Please design the bracket that holds a gearmotor on a small robot's base plate and steadies its output shaft close to the wheel. Measure from the gearhead's front face and the shaft axis; outboard is towards the wheel.

- Gearhead: 17 mm diameter, pilot 7 x 1.5 long, two M2 threads 5 deep, level with the axis at ±6.75.
- Shaft: 4 mm, turning at up to 730 rpm in a 4 x 9 x 4 ball bearing that this part must hold.
- Base plate: top face 20 below the axis. Dowels of 2.5 x 6 stand at ±5.5, 2.5 outboard, and reach 4 above the plate. M2.5 x 8 screws come up through its 2 mm at ±5.5, 3.5 inboard.
- Wheel: inner face 9 outboard. Its hub, 9 in diameter, reaches in to the bearing.
- Neighbouring motor: surface 11.5 to one side of the axis.

In a crash, the drive pushes sideways with 90 N at axis height. Ten a year, indoors.

Bearing and pilot must share one axis, and that axis must lie parallel to the plate. A single block milled from 6061-T6 aluminium does both. Gearhead seat and foot are cut in one set-up, so they are square; both bores are finished in the next, so they are in line.

The upright is 6 thick: a 7 mm pilot bore 2 deep, then a 9 mm bearing seat 4 deep. The bearing stops on the shoulder between them, 0.5 clear of the gearhead's pilot, and retaining compound holds it in its seat. M2 screw heads, 2 high and 3.8 in diameter, still leave 1 to the wheel and 0.35 to its hub.

At 18 wide, it clears the other motor by 2.5. The foot runs 7.5 inboard and is 7 high, which gives the M2.5 screws 6 of thread. The side load is 90 x 20 = 1,800 Nmm and puts about 120 N on the farther screw. The dowels press into 2.48 seats, 4.5 deep.

The part in FreeCAD (millimetres):

```python
"""Motor bracket. Z runs outboard along the shaft from the gearhead's face, Y is up; BASE_Z and AXLE_Z are heights above the floor."""

import FreeCAD as App
import Part
from FreeCAD import Vector

BASE_Z = 3
BASE_T = 2
DECK = BASE_Z + BASE_T
M2, M25, M3 = 2, 2.5, 3  # the gearhead's and the foot's screws go in with medium threadlocker
CLEAR = {M2: 2.2, M25: 2.7, M3: 3.2}
AXLE_Z = 25
PILOT_D = 7
PILOT_L = 1.5
FACE_PCD = 13.5
FACE_SCREWS = [(FACE_PCD / 2, 0), (-FACE_PCD / 2, 0)]
BEARING_D = 9
BEARING_W = 4
BEARING_Z = PILOT_L + 0.5  # the shoulder that it stops on, clear of the gearhead's pilot
BRACKET_W, BRACKET_T, BRACKET_DROP = 18, BEARING_Z + BEARING_W, AXLE_Z - DECK
FOOT_L, FOOT_H = 7.5, 7
FOOT_SCREWS = [(-5.5, -3.5), (5.5, -3.5)]  # x, z
FOOT_DOWELS = [(-5.5, 2.5), (5.5, 2.5)]  # x, z
DOWEL_D = 2.5
DOWEL_DEPTH = 4.5
DOWEL_SEAT = DOWEL_D - 0.02
DOWEL_PILOT, DOWEL_DRILLED, LEAD_IN = 2.3, 5.2, 0.3

r = BRACKET_W / 2
right, left = Vector(r, 0, 0), Vector(-r, 0, 0)
low_left, low_right = Vector(-r, -BRACKET_DROP, 0), Vector(r, -BRACKET_DROP, 0)
profile = Part.Wire([
    Part.Arc(right, Vector(0, r, 0), left).toShape(),
    Part.LineSegment(left, low_left).toShape(),
    Part.LineSegment(low_left, low_right).toShape(),
    Part.LineSegment(low_right, right).toShape(),
])
plate = Part.Face(profile).extrude(Vector(0, 0, BRACKET_T))
foot = Part.makeBox(BRACKET_W, FOOT_H, FOOT_L, Vector(-r, -BRACKET_DROP, -FOOT_L))
bracket = plate.fuse(foot).removeSplitter()

# both H7: gearhead pilot from inside, bearing from outside against the shoulder
bracket = bracket.cut(Part.makeCylinder(PILOT_D / 2, BRACKET_T))
bracket = bracket.cut(Part.makeCylinder(BEARING_D / 2, BEARING_W, Vector(0, 0, BEARING_Z)))
bracket = bracket.cut(Part.makeCone(PILOT_D / 2 + LEAD_IN, PILOT_D / 2, LEAD_IN))
bracket = bracket.cut(
    Part.makeCone(BEARING_D / 2, BEARING_D / 2 + LEAD_IN, LEAD_IN, Vector(0, 0, BRACKET_T - LEAD_IN))
)

for x, y in FACE_SCREWS:
    bracket = bracket.cut(Part.makeCylinder(CLEAR[M2] / 2, BRACKET_T + 2, Vector(x, y, -1)))

up = Vector(0, 1, 0)
for x, z in FOOT_SCREWS:
    bracket = bracket.cut(Part.makeCylinder(M25 / 2, FOOT_H, Vector(x, -BRACKET_DROP, z), up))
for x, z in FOOT_DOWELS:
    mouth = Vector(x, -BRACKET_DROP, z)
    bracket = bracket.cut(Part.makeCylinder(DOWEL_PILOT / 2, DOWEL_DRILLED, mouth, up))
    bracket = bracket.cut(Part.makeCylinder(DOWEL_SEAT / 2, DOWEL_DEPTH, mouth, up))

result = bracket
Part.show(result)
```
